- Clip that keeps a spring-loaded punch in its guide and comes out by hand, without tools.
- Datum: the guide's axis, at mid-height of its collar.
- Collar: 25.4 mm across, 6.35 high, between two coil springs. A cove round it has a floor 23.6 mm across.
- Cross hole: 2.6 mm, running front to back, 5.2 mm to one side of the axis.
- Punch: 11.08 mm shank with a flat 3.6 mm from the axis. A 45° ramp at the flat's foot pushes up against the clip with 27 N, or an estimated 190 N with a long spring.
- The clip rides up and down with the guide, 60 times a minute, and must not shake out.
- Room: 17 mm to the side; the frame rises 35 mm behind the axis. With the guide up, the frame's top is 5.6 mm below the datum, and the clip is pulled out backwards over it.
- One per unit, 1,000 a year.

A plain pin would shake out and a screw would need a tool, so one bent wire does both jobs. It is 2.5 mm spring wire, a close fit in the hole, and lies in one plane so that it stays between the springs.

The straight leg crosses the whole collar. It clears the punch's flat by 0.35 mm and catches the ramp 1.2 mm inside the shank's rim. Held on both sides of the punch, it shears over 9.8 mm². Even 190 N, which is 269 N square to the 45° ramp, is only 27 MPa.

Behind the collar the wire turns back in an eye of 4.5 mm bend radius, to be gripped between finger and thumb. The eye ends 25 mm behind the axis, clear of the frame. The return arm ends in a bow of 13.05 mm centre-line radius that rests on the cove's floor and holds the clip in. A tail flared by 30° lets it ride over the collar when pushed in.

The part in build123d (millimetres):

```python
"""Retainer pin. Origin on the guide's axis. The leg passes through the collar, and the bow snaps into its cove."""

from math import cos, radians, sin
from build123d import *

IN = 25.4
EDGE = 0.5
COLLAR_D = IN
COVE_DEPTH = 0.9
PIN_D, PIN_BEND, PIN_TAIL = 2.5, 4.5, 4
PIN_Y = 5.2
PIN_CATCH, PIN_RISE, PIN_FLARE = 20, 10, 30  # degrees: bow to each side of its crown, arm to the eye, lead-in
BOW_R = COLLAR_D / 2 - COVE_DEPTH + PIN_D / 2
PIN_ARM = (PIN_Y + PIN_BEND * (1 + 2 * cos(radians(PIN_RISE))) - (BOW_R + PIN_BEND) * cos(radians(PIN_CATCH))) / sin(radians(PIN_RISE))
PIN_EYE = (BOW_R + PIN_BEND) * sin(radians(PIN_CATCH)) + 2 * PIN_BEND * sin(radians(PIN_RISE)) + PIN_ARM * cos(radians(PIN_RISE))

with BuildPart() as pin:
    with BuildLine() as path:
        leg = Line((COLLAR_D / 2, PIN_Y), (-PIN_EYE, PIN_Y))
        eye = JernArc(leg @ 1, leg % 1, PIN_BEND, -180 - PIN_RISE)
        arm = PolarLine(eye @ 1, PIN_ARM, -PIN_RISE)
        waist = JernArc(arm @ 1, arm % 1, PIN_BEND, PIN_RISE + PIN_CATCH)
        bow = JernArc(waist @ 1, waist % 1, BOW_R, -2 * PIN_CATCH)
        flare = JernArc(bow @ 1, bow % 1, PIN_BEND, PIN_CATCH + PIN_FLARE)
        PolarLine(flare @ 1, PIN_TAIL, PIN_FLARE)
    with BuildSketch(leg ^ 0):
        Circle(PIN_D / 2)
    sweep(path=path.line)
    chamfer(pin.faces().filter_by(GeomType.PLANE).edges(), EDGE)

result = pin.part
```
